The deck of a site robot has two round openings, 118 mm across, through which a fitter reaches the screws of the front wheels' steering bearings. Each needs a lid that keeps coating splashes and dropped screws out and comes off with a hex key. The deck is 3 mm steel and has four M3 threads round each opening, evenly spaced on a 130 mm circle. The lid carries no load beyond its own weight. Dried coating gets scraped off it. That makes 200 lids a year.

A flat disc is enough, since the deck around the opening is flat and already threaded. It is laser-cut from 2 mm DC01 and powder coated, so it stands up to a scraper.

The diameter is 140 mm. That laps the deck by 11 mm all round and leaves 3.3 mm of metal outside each screw hole. The four holes are 3.4 mm, which lets the lid find the threads without fitting work.

With 2 mm of lid, an M3 x 6 screw has 4 mm left: it fills the deck's 3 mm of thread and shows 1 mm below. There is no seal, so the lid sheds splashes but will not hold back standing water.

The part in CadQuery (millimetres):

```python
"""Round cover."""

import cadquery as cq

CLEAR = {3: 3.4, 4: 4.5, 5: 5.5, 6: 6.6, 8: 9, 12: 13.5}
COVER_D, COVER_T, COVER_PCD = 140, 2, 130

cover = (
    cq.Workplane("XY")
    .circle(COVER_D / 2)
    .extrude(COVER_T)
    .faces(">Z")
    .workplane(origin=(0, 0, COVER_T))
    .polarArray(COVER_PCD / 2, 0, 360, 4)
    .hole(CLEAR[3])
)

result = cover
```
